A geared motor rides on a lift carriage and climbs a fixed rack. It needs a plate that fixes it to the carriage and keeps fingers from being drawn in where pinion and rack meet.

Datum: the motor's shaft, in the plane of the carriage's side face. x points to the rack, y up, z outward along the shaft. The motor's front lies in that plane, with M3 threads at (±9, −9) and (±9, 24). The carriage offers M3 threads at (±10, −25) and solid face only below y −15.5.

The pinion has a hub 18 mm across from z 1 to 10, then 17 teeth of module 2 from z 10 to 18. The rack's tooth tips are at x 15. The pinion's set screw sits at z 7 and is tightened from straight above. At stall the teeth push with 68 N. Two a year.

One printed piece can be both mount and guard. The plate is 4 mm thick and 32 mm wide at its foot, with four 3.4 mm holes for the motor and two for the carriage. A 19 mm hole lets the pinion's hub turn.

The carriage backs only the lower end, so the plate works as a cantilever. At stall, 68 N acts 13 mm out from the face, with the rack shortened as below. That bends the plate with 880 N mm, up to 13 MPa beside the carriage screws, so I print it solid in PETG, flat on the bed.

A rim 2 mm thick rises to z 18, level with the pinion's outer end. It clears the teeth by 1.5 mm and ends 1 mm short of the rack's tips, above and below, which closes both nips from the side. The pinion's end face needs closing too: tooth spaces up to 6 mm wide lie level with the rim, and a fingertip pressed on them can still be carried into the rack. This plate can't cover them, as the pinion slides on from that end. So I ask the pinion's designer for a closing disc 39 mm across from z 17 to 18, which turns 1 mm inside the rim. I ask the rack's designer to end the rack at z 16 to let it turn, teeth and the strip behind them alike, as the disc reaches x 19.5, where the teeth have their roots; the teeth then meet over 6 mm instead of 8, at about 20 MPa in stall, which PETG bears. Neither is done yet, and without both changes the guard falls short, so they must come before this plate is made. A 4 mm hole in the top of the rim lets the set screw and its key through.

The model, in CadQuery:

```python
"""Servo plate. x toward the rack, z along the servo's shaft. Its rim shuts both nips of the pinion from the side."""

import cadquery as cq

SIDES = (-1, 1)
CLEAR = {2: 2.4, 2.5: 2.9, 3: 3.4, 4: 4.5, 5: 5.5}  # clearance holes by thread
BLOCK_H = 10
MODULE = 2
TEETH = 17
GEAR_W = 8
PITCH_R = MODULE * TEETH / 2
PINION_HUB_D = 18
PINION_PLAY = 1
PINION_SCREW_X = 7
GUARD_R, GUARD_T, GUARD_GAP = PITCH_R + MODULE + 1.5, 2, 1  # leaves 1 mm round the closing disc asked for on the pinion
SERVO_W = 32
SERVO_HOLES = [(s * 9, z) for z in (-9, 24) for s in SIDES]
SERVO_PLATE_T = 4
SERVO_PLATE_Z = (-31, 50)
SERVO_BOLTS = [(s * 10, -25) for s in SIDES]


def beyond(x, height):
    """A block that covers everything of the guard past x."""
    return cq.Workplane("XY", origin=(x, 0, 0)).box(
        2 * outer, 4 * outer, height, centered=(False, True, False)
    )


outer, rim_end = GUARD_R + GUARD_T, PITCH_R - MODULE - GUARD_GAP

plate = (
    cq.Workplane("XY", origin=(0, sum(SERVO_PLATE_Z) / 2, 0))
    .rect(SERVO_W, SERVO_PLATE_Z[1] - SERVO_PLATE_Z[0])
    .extrude(SERVO_PLATE_T)
    .edges("|Z")
    .fillet(4)
)
disc = cq.Workplane("XY").circle(outer).extrude(SERVO_PLATE_T).cut(beyond(SERVO_W / 2, SERVO_PLATE_T))
openings = (
    cq.Workplane("XY")
    .circle((PINION_HUB_D + PINION_PLAY) / 2)
    .extrude(SERVO_PLATE_T)
    .pushPoints(SERVO_HOLES + SERVO_BOLTS)
    .circle(CLEAR[3] / 2)
    .extrude(SERVO_PLATE_T)
)
rim = (
    cq.Workplane("XY")
    .circle(outer)
    .circle(GUARD_R)
    .extrude(BLOCK_H + GEAR_W)
    .cut(beyond(rim_end, BLOCK_H + GEAR_W))
)
# way for the pinion's screw and its key
screw_way = (
    cq.Workplane("XZ", origin=(0, outer, 0))
    .center(0, PINION_SCREW_X)
    .circle(4 / 2)
    .extrude(2 * GUARD_T)
)

result = plate.union(disc).cut(openings).union(rim).cut(screw_way)
```
